An upright strap on the cover of a furnace gas injector needs a forked upper end. What the furnace maker will place in it is still open, so no load is set. Provide two prongs with a 12 mm gap, open at their tips, reaching about 55 mm sideways from the strap.

Heights are from the strap's top edge, other distances from its centre line:

- The strap is 16 mm wide and 1.5 mm thick. It stands 214 mm above the cover and is held only there. Its back face is free for the joint.
- Two purge tubes run past, parallel to the fork's reach, 31 and 37.5 mm up. Their near side is 14.6 mm from the centre line.
- A probe guide in a 9 mm sleeve rises under the fork, from 37 mm out, and tops out 23.5 mm up. It must stay clear.

The fork sits in room air above the furnace. One goes on each of 120 heads a year.

With no load given, a light sheet part will do: 1.5 mm 316L, laser cut, folded and tumbled to take off the sharp edges.

The foot laps the strap's back by 11 mm. It is 24 mm wide against the strap's 16 mm, so 4 mm stands out on each side for a weld. The same width leaves 2.6 mm to the purge tubes.

Just above the strap the sheet leans over at 37°. That carries it sideways and up at once, and over the probe guide's sleeve with more than 10 mm to spare. The gap starts 26 mm up this slope with a round end, which avoids a sharp corner where the prongs part. Each prong is 6 mm wide, has a curl partway along and ends in a tip turned up to 72°.

As a guide to what it can take, the strap is the weak part. Pressing down on the tips sways its top by 53.5 mm x (214 mm)² / (2 x 193000 MPa x 4.5 mm⁴) = 1.4 mm per newton, and by more as the lever grows. Between 7 and 8 N the fork touches the probe guide's sleeve, so what is placed in it should press with no more than 5 N. Without the sleeve in its way, the strap would bend for good once the lever at its foot had grown to 97 mm, at about 200 MPa x 6 mm³ / 97 mm = 12 N.

CAD program (FreeCAD, mm):

```python
"""Strap fork. Two curled prongs.

The strap's top edge is at z = 279, the middle of its thickness at x = 1.5 and of its width at y = 0.
"""

from math import cos, radians, sin
import FreeCAD as App
import Part
from FreeCAD import Vector

SHEET = 1.5
FORK_W, FORK_GAP, FORK_FOOT, FORK_KNEE, FORK_CROTCH, CURL_R = 24, 12, 268, 281.5, 26, 4.5
FORK_LEGS = [(FORK_KNEE - FORK_FOOT, 90), (41, 37), (9.2, 92), (9.2, -18), (13, 37), (11, 72)]  # length, slope


def folded(corners, width, t, radii):
    """A strip along a mid-line in the XZ plane, centred on it."""
    legs = [(b - a).normalize() for a, b in zip(corners, corners[1:])]
    normals = [Vector(-leg.z, 0, leg.x) for leg in legs]
    sides = []
    for offset in (-t / 2, t / 2):
        side = []
        start = corners[0] + normals[0] * offset
        for corner, radius, leg, n0, n1 in zip(corners[1:-1], radii, legs[1:], normals, normals[1:]):
            middle = (n0 + n1).normalize()
            r = radius if n0.dot(leg) > 0 else -radius  # positive for a left turn
            centre = corner + middle * (r / middle.dot(n0))
            a, m, b = [centre + n * (offset - r) for n in (n0, middle, n1)]
            side.append(Part.LineSegment(start, a).toShape())
            side.append(Part.Arc(a, m, b).toShape())
            start = b
        side.append(Part.LineSegment(start, corners[-1] + normals[-1] * offset).toShape())
        sides.append(side)
    # the two ends of the strip
    foot, tip = [
        Part.LineSegment(corner - n * (t / 2), corner + n * (t / 2)).toShape()
        for corner, n in ((corners[0], normals[0]), (corners[-1], normals[-1]))
    ]
    profile = Part.Face(Part.Wire(sides[0] + [tip] + sides[1][::-1] + [foot]))
    return profile.extrude(Vector(0, width, 0)).translated(Vector(0, -width / 2, 0))


corners = [Vector(0, 0, FORK_FOOT)]
for length, slope in FORK_LEGS:
    corners.append(corners[-1] + Vector(length * cos(radians(slope)), 0, length * sin(radians(slope))))
bend, reach = 1.5 * SHEET, sum(length for length, _ in FORK_LEGS)
fork = folded(corners, FORK_W, SHEET, [bend, bend, CURL_R, bend, bend])

# gap between the prongs, round at the crotch and open at the tips
r = FORK_GAP / 2
sides = Part.makePolygon([
    Vector(FORK_CROTCH + r, -r, -reach),
    Vector(FORK_CROTCH + reach, -r, -reach),
    Vector(FORK_CROTCH + reach, r, -reach),
    Vector(FORK_CROTCH + r, r, -reach),
])
crotch = Part.Arc(
    Vector(FORK_CROTCH + r, r, -reach),
    Vector(FORK_CROTCH, 0, -reach),
    Vector(FORK_CROTCH + r, -r, -reach),
).toShape()
gap = Part.Face(Part.Wire(sides.Edges + [crotch])).extrude(Vector(0, 0, 2 * reach))
gap.Placement = App.Placement(Vector(0, 0, FORK_KNEE), App.Rotation(Vector(0, 1, 0), -FORK_LEGS[1][1]))

result = fork.cut(gap)
Part.show(result)
```
